- Four of these posts carry a satellite, and the ring that it is clamped to, above a floor ring during checkout.
- Datum: the post's own upright axis, 264 mm from the stand's centre.
- Below: a flat steel floor ring, 10 mm thick, with a countersunk M8 x 25 screw coming up on the axis.
- Above: a flat aluminium foot, 6 mm thick, with an M8 x 20 cap screw coming down on the axis.
- The two faces are 82 mm apart and must end up parallel.
- The floor ring's inner edge lies 28 mm from the axis; the post may not overhang it.
- Load: 1.4 kN in all, which may rest on a single post when the floor is uneven.
- Indoors, handled often. Four a year.

Strength hardly matters here. A 42 mm bar with an M8 hole has about 1,335 mm² left, so even the whole 1.4 kN on one post gives 1 MPa. What counts is a broad seat that doesn't rock. The 42 mm diameter gives that, and stops 7 mm short of the floor ring's inner edge.

I turn it from S235 bar and face both ends to 82 mm. All four must have the same length, or the ring above would be bent when it is screwed down. The lower screw enters 15 mm and the upper one 14 mm, so each end is tapped M8 in a hole 21 mm deep, which keeps the tips off the bottom. A solid bar gives both threads their metal without inserts or welded plugs. The edges have 1 mm chamfers, which are kind to hands and hold paint better than a sharp corner.

The model, in CadQuery:

```python
"""Stand post."""

import cadquery as cq

SCREW_LAND = 6  # a blind tapped hole goes this much past the screw's tip
STAND_T = 10
POST_D = 42
POST_TOP = 92


def make_stand_post():
    post = cq.Workplane("XY").circle(POST_D / 2).extrude(POST_TOP - STAND_T)
    post = post.faces("<Z or >Z").edges().chamfer(1)
    # A hole of a screw's own diameter is tapped.
    post = post.faces("<Z").workplane().hole(8, 15 + SCREW_LAND)
    return post.faces(">Z").workplane().hole(8, 15 + SCREW_LAND)


result = make_stand_post()
```
